Middle section of an indoor robot's underbody. Datum: floor midway between the drive wheels; x rearward, z up, mm.

- Underside z 12; front within radius 158, rear x 141; room up to z 70.
- Side sections meet it at y ±76; each brings 32 N from a wheel at y ±129.
- Battery 54 × 146 × 44, one corner cut 10, centred x −56, inserted from below one way only. Contact block 22 × 12 in front, at y 46, z 37.
- Castor axis x −120: two bearings 19 × 6, z 50 to 62; roller sweeps radius 32.4.
- Castor drop sensor: screw (−136, 0), underside z 64.4.
- Main board underside z 63.5; screws (−96, ±65), (−47, ±65), (−47, ±20), (−96, −12).
- Bay floor underside z 22.6; screws (21, −19), (79, −19), (79, 42.5).
- Tail bracket screws (104, ±15); top shell screws (−108, ±66), joint z 42.
- Bumper springs, 7 diameter, y ±62, z 18.5, seated at x −130.
- Cliff sensors radius 138, 18° either side of front; charging contacts (−106, ±46).
- 20 a year.

This piece gathers a battery box, a bearing seat and many posts on one floor. At 20 a year it is printed in PA12 powder, which forms them together without tooling. Walls and floor are 2.4 mm.

The battery pocket has 0.5 mm of play all round and repeats the cut corner, so a reversed pack won't enter. Two scoops of 12 mm radius let fingers grip it. The main board's screw pilots are blind and end 1.2 mm above the pocket's roof, so no screw reaches the pack.

The castor's well is 33.5 mm in radius, 1.1 mm more than the roller sweeps, and narrows in a cone to the bearing seat.

Tongues 4 mm thick and 5 mm long locate each side section. They total 164 mm a side. A wheel's 32 N acts 53 mm out: 1.7 N m over 437 mm³ is 3.9 MPa, even if the tongues carry it alone. Their edges are chamfered 0.8 mm to lead them in.

The part in CadQuery (millimetres):

```python
"""Chassis centre."""

from math import cos, radians, sin, sqrt
import cadquery as cq

WALL = 2.4
SEAM = 0.3
PRINT_FIT = 0.2
CHASSIS_END_X = 141
TONGUE_XS, TONGUE_Z, TONGUE_L = ((-92, -65), (-47, 90)), (15.2, 19.2), 5     # tongues locate the chassis's sections and carry the wheels' load
NOSE_R = 158
BELLY_Z, BELLY_R, RIM_Z, RIM_R = 12, 124, 20, 132
SPLIT_Z = 42
BAY_FLOOR_Z = 22.6
PILOT = 2.3
BOSS_D = 7
SHELL_POSTS = [(-108, -66), (-108, 66)]
BATTERY_X, BATTERY, BATTERY_PLAY, CONTACTS_AT, CONTACTS = -56, (54, 146, 44), 0.5, (46, 37), (22, 12, 3)
BATTERY_KEY, SCOOP_Y, SCOOP = 10, -45, (24, 20)       # the pack's cut corner, and the two finger scoops beside it
DOCK_CONTACTS = [(-106, -46), (-106, 46)]
DOCK_STEM_D = 4
CHASSIS_JOINT_Y = BATTERY[1] / 2 + BATTERY_PLAY + WALL
MAIN_X = -64
MAIN_Z = 63.5
MAIN_HOLES = [(x, y) for x in (-32, 17) for y in (-65, 65)] + [(17, -20), (17, 20), (-32, -12)]
POWER_AT = (50, 35)
POWER_HOLES = [(-29, -54), (29, -54), (29, 7.5)]
POWER_POSTS = [(POWER_AT[0] + x, POWER_AT[1] + y) for x, y in POWER_HOLES]
CASTOR_X = -120
CASTOR_WELL = (33.5, 30)
CASTOR_ROOF = (14, 50)
CROWN_Z = (41, 49)
CASTOR_BEARING = (6, 19, 6)
BEARING_ZS = CASTOR_ROOF[1], CASTOR_ROOF[1] + CASTOR_BEARING[2]
CASTOR_TOP_Z = BEARING_ZS[1] + CASTOR_BEARING[2] + WALL
CASTOR_SENSOR_X = CASTOR_X - 16
TAIL_X = 104
TAIL_D = 14
TAIL_PIN = (3, 20)
TAIL_SCREWS = [(TAIL_X, -15), (TAIL_X, 15)]
GUIDE_TAB_Z = (17.3, 19.7)
BUMP_SPRING_Y, BUMP_SPRING_Z, BUMP_SPRING_X, BUMP_SPRING = 62, sum(GUIDE_TAB_Z) / 2, (-152, -130), (7, 0.6)     # level with the guides, so that they don't cock the bumper
SENSOR_R, SENSOR_Z, CLIFF_ANGLES = 138, 30, (162, 198)
SIDES = (-1, 1)


def block(xs, ys, zs):
    """A box between two x, two y and two z."""
    spans = xs, ys, zs
    return (
        cq.Workplane("XY")
        .box(*(abs(b - a) for a, b in spans))
        .translate(tuple(sum(v) / 2 for v in spans))
    )


def bosses(spots, d, span, plane="XY"):
    """Cylinders along the plane's normal over a span."""
    return (
        cq.Workplane(plane)
        .workplane(offset=span[0])
        .pushPoints(spots)
        .circle(d / 2)
        .extrude(span[1] - span[0])
    )


def spin(*corners):
    """Revolves an outline of (radius, z) about z."""
    return cq.Workplane("XZ").polyline(corners).close().revolve(360, (0, 0, 0), (0, 1, 0))


def about(half, centre=0):
    return centre - half, centre + half


def grown(span, more):
    return min(span) - more, max(span) + more


def polar(radius, angle):
    return radius * cos(radians(angle)), radius * sin(radians(angle))


def chassis_plan(inset=0):
    """The plan between the two glued joints, round at the nose."""
    r, y = NOSE_R - inset, CHASSIS_JOINT_Y
    x = -sqrt(r**2 - y**2)
    return (
        cq.Workplane("XY")
        .moveTo(CHASSIS_END_X, -y)
        .lineTo(CHASSIS_END_X, y)
        .lineTo(x, y)
        .threePointArc((-r, 0), (x, -y))
        .close()
    )


def castor_housing(hollow):
    """The castor's well with the seat of its two bearings above it, from inside or outside."""
    (r, z), (roof_r, roof_z), (_, outside, wide) = CASTOR_WELL, CASTOR_ROOF, CASTOR_BEARING
    seat = (outside + PRINT_FIT) / 2
    if hollow:
        body = spin((0, 0), (r, 0), (r, z), (roof_r, roof_z), (seat + 0.5, roof_z), (seat, roof_z + 0.5), (seat, roof_z + 2 * wide), (seat - 2, roof_z + 2 * wide),
                    (seat - 2, CASTOR_TOP_Z), (0, CASTOR_TOP_Z))
    else:
        body = spin((0, BELLY_Z), (r + WALL, BELLY_Z), (r + WALL, z + 1), (seat + 3, roof_z + wide), (seat + 3, CASTOR_TOP_Z), (0, CASTOR_TOP_Z))
    return body.translate((CASTOR_X, 0, 0))


floor, roof = BELLY_Z + WALL, BELLY_Z + BATTERY[2] + BATTERY_PLAY
pocket = about(BATTERY[0] / 2 + BATTERY_PLAY, BATTERY_X), about(BATTERY[1] / 2 + BATTERY_PLAY)
scoops = [(x, SCOOP_Y) for x in pocket[0]]
board = [(MAIN_X + x, y) for x, y in MAIN_HOLES]
sensors = [polar(SENSOR_R, a) for a in CLIFF_ANGLES]
springs = [(s * BUMP_SPRING_Y, BUMP_SPRING_Z) for s in SIDES]

room = spin(
    (0, floor), (BELLY_R - 1, floor), (RIM_R - 1, RIM_Z + WALL), (200, RIM_Z + WALL), (200, 100), (0, 100)
).intersect(chassis_plan(WALL).extrude(100))
p = chassis_plan().extrude(SPLIT_Z - BELLY_Z).translate((0, 0, BELLY_Z)).cut(room)

# battery box, with the main board's posts on it and ahead of it
p = (
    p.union(block(grown(pocket[0], WALL), grown(pocket[1], WALL), (BELLY_Z, roof + WALL)))
    .union(bosses(scoops, SCOOP[0] + 2 * WALL, (BELLY_Z, BELLY_Z + SCOOP[1] + WALL)))
    .union(bosses(board, BOSS_D, (BELLY_Z, MAIN_Z)))
)
for x, y in board:
    if x < pocket[0][0]:
        p = p.union(block((x, pocket[0][0]), about(WALL / 2, y), (BELLY_Z, roof)))
for s in SIDES:                                 # flanges of the glued joints
    p = p.union(block((-RIM_R + 20, RIM_R - 10), (s * (CHASSIS_JOINT_Y - WALL), s * CHASSIS_JOINT_Y), (BELLY_Z, RIM_Z + WALL)))
p = p.union(castor_housing(hollow=False))

# posts and bosses
p = (
    p.union(bosses(SHELL_POSTS, 12, (BELLY_Z, SPLIT_Z + 1.5)))
    .union(bosses(POWER_POSTS + TAIL_SCREWS, BOSS_D, (BELLY_Z, BAY_FLOOR_Z)))
    .union(bosses(sensors, BOSS_D, (RIM_Z, SENSOR_Z)))
    .union(bosses([(CASTOR_SENSOR_X, 0)], BOSS_D, (CROWN_Z[0], CASTOR_TOP_Z)))
)

# underside
p = p.cut(spin((BELLY_R, BELLY_Z), (RIM_R, RIM_Z), (200, RIM_Z), (200, 0), (BELLY_R, 0)))
spring_seats = bosses(springs, BUMP_SPRING[0] + 6, (-NOSE_R, BUMP_SPRING_X[1] + WALL), "YZ").intersect(
    cq.Workplane("XY").circle(NOSE_R - WALL / 2).extrude(100)
)
p = p.union(spring_seats)

# one corner is cut off, so that the pack goes in one way only
battery = (
    block(*pocket, (0, roof))
    .edges("|Z and (<X or >Y)")
    .fillet(4)
    .edges("|Z and >X and <Y")
    .chamfer(BATTERY_KEY)
)
contacts = [about(size / 2 + PRINT_FIT, centre) for size, centre in zip(CONTACTS, CONTACTS_AT)]
p = (
    p.cut(battery)
    .cut(bosses(scoops, SCOOP[0], (0, BELLY_Z + SCOOP[1])))
    .cut(block(about(WALL + 1, pocket[0][0]), *contacts))
    .cut(castor_housing(hollow=True))
    .cut(block(about(TAIL_D / 2 + 1, TAIL_X), about(TAIL_PIN[1] / 2 + SEAM), (0, floor)))
    .cut(bosses(SHELL_POSTS, 7.4, (0, SPLIT_Z - WALL)))
    .cut(bosses(SHELL_POSTS, BOSS_D + 1.4, (SPLIT_Z, 100)))
    .cut(bosses(SHELL_POSTS, 3.8, (0, 100)))
    .cut(bosses(TAIL_SCREWS + sensors, PILOT, (0, 100)))
    .cut(bosses(board, PILOT, (roof + WALL / 2, 100)))     # blind, so that no screw reaches the pack
    .cut(bosses(POWER_POSTS, PILOT, (floor, 100)))
    .cut(bosses([(CASTOR_SENSOR_X, 0)], PILOT, (CASTOR_TOP_Z - 10, 100)))
    .cut(bosses(DOCK_CONTACTS, DOCK_STEM_D + PRINT_FIT, (0, 100)))
    .cut(bosses(springs, BUMP_SPRING[0] + 1.6, (-200, BUMP_SPRING_X[1]), "YZ"))
)
for angle in CLIFF_ANGLES:
    sensor_window = block((SENSOR_R + 3.7, SENSOR_R + 14.3), about(7.3), (0, SENSOR_Z))
    p = p.cut(sensor_window.rotate((0, 0, 0), (0, 0, 1), angle))

(low, high), end, lead = TONGUE_Z, CHASSIS_JOINT_Y + TONGUE_L, 0.8
for s in SIDES:
    for xs in TONGUE_XS:
        corners = [(s * y, z) for y, z in ((CHASSIS_JOINT_Y, low), (end - lead, low), (end, low + lead), (end, high - lead), (end - lead, high), (CHASSIS_JOINT_Y, high))]
        p = p.union(cq.Workplane("YZ").workplane(offset=xs[0]).polyline(corners).close().extrude(xs[1] - xs[0]))

result = p
```
